This hollow shaft carries the motor's rotor in a robot's shoulder joint and drives a strain-wave gear. 200 are needed a year.

Positions run from the shaft's gear end:
- Wave generator, 0 to 8 mm: bore 18, with a driving flat 8.44 from the axis.
- Front bearing 6804 (20 × 32 × 7), 12.5 to 19.5. It locates the shaft both ways.
- Motor rotor, 24.5 to 42.5: bore 23.
- Rear bearing 6804, 47.5 to 54.5. It floats in its housing.
- Brake disc, 56.5 to 62.5: bore 18, with the same flat.
- Encoder carrier, from 63: bore 16.5, up to 5 mm long. It must stop against the shaft.
- A tube of 13.6 mm passes right through and turns slowly. It must not touch.

Torque peaks at about 2.5 N m, and speed at 3,200 rpm. The wave generator, rotor, brake disc and encoder carrier are glued on.

The tube inside and the bearings outside leave little wall, so I choose 42CrMo4, turned from bar, with the two bearing journals ground to 20.01 mm.

The bore is 14.5, which leaves 0.45 round the tube. Diameters step down from a collar beside the rotor towards both ends, so every piece slides on from its own end and stops at a shoulder. The collar, 25 mm across and 3 long, stops the rotor. A groove 1.3 wide beside the front bearing takes a circlip, which with the shoulder behind holds that bearing both ways.

Flats 8.4 from the axis drive the wave generator and the brake disc. They lie on the same side, so one milling set-up cuts both. The wall under them is 1.15 mm; 2.5 N m gives 2,500 / (2 × 205 × 1.15) = 5 MPa there. The encoder's seat is thinner, at 1 mm, but carries almost no torque.

The part in CadQuery (millimetres):

```python
"""Large rotor shaft. It stands along z with its gear end up, at z = -15.5; what lies p from that end is at z = -15.5 - p."""

import cadquery as cq

SPIGOT = 2
FIT = 0.04
CLOSE_FIT = 0.02
WEB = 11
END_TURN = 4
SHIELD_T = 7
SHAFT_BORE, SHAFT_TAIL, SHAFT_END, JOURNAL, ROTOR_SEAT = 14.5, 16.5, 18, 20, 23
DISC_L, TAIL_L = 6.5, 5                     # the shaft's seats behind the end shield: for the brake disc, then for the encoder hub
SHAFT_FLAT = 8.4                            # from the axis; drives the wave generator and the brake disc
JOURNAL_W = 7
JOURNAL_FIT = JOURNAL + 0.01
CIRCLIP_T, CIRCLIP_GROOVE = 1.2, (19, 1.3)  # DIN 471 for a shaft of 20
gear = 24           # length of the reducer behind the mounting face
stack = 18

nose, front = 8.5 - gear, -gear - WEB
iron = front - END_TURN - 1
rear = iron - stack - END_TURN - 1
shield = rear - SPIGOT - SHIELD_T
neck = shield - DISC_L
tail = neck - TAIL_L
groove_top = front + JOURNAL_W + CIRCLIP_T
groove_bottom = groove_top - CIRCLIP_GROOVE[1]

end, journal, seat, lead = (SHAFT_END - FIT) / 2, JOURNAL_FIT / 2, (ROTOR_SEAT - FIT) / 2, 0.3
stub = (SHAFT_TAIL - CLOSE_FIT) / 2

profile = [
    (SHAFT_BORE / 2, nose), (end - lead, nose), (end, nose - lead), (end, nose - 8),
    (journal - lead, nose - 8), (journal, nose - 8 - lead),
    (journal, groove_top), (CIRCLIP_GROOVE[0] / 2, groove_top),
    (CIRCLIP_GROOVE[0] / 2, groove_bottom), (journal, groove_bottom), (journal, front),
    (seat, front), (seat, iron + 3), (seat + 1, iron + 3), (seat + 1, iron), (seat, iron),
    (seat, rear + lead), (seat - lead, rear), (journal, rear),
    (journal, shield + lead), (journal - lead, shield), (end, shield), (end, neck),
    (stub, neck), (stub, tail + lead), (stub - lead, tail), (SHAFT_BORE / 2, tail),
]
shaft = cq.Workplane("XZ").polyline(profile).close().revolve(360, (0, 0), (0, 1))

for start, stop in ((nose - 8, nose), (neck, shield)):
    flat = (
        cq.Workplane("XY", origin=(0, SHAFT_FLAT, start))
        .box(2 * end, end, stop - start, centered=(True, False, False))
    )
    shaft = shaft.cut(flat)

result = shaft
```
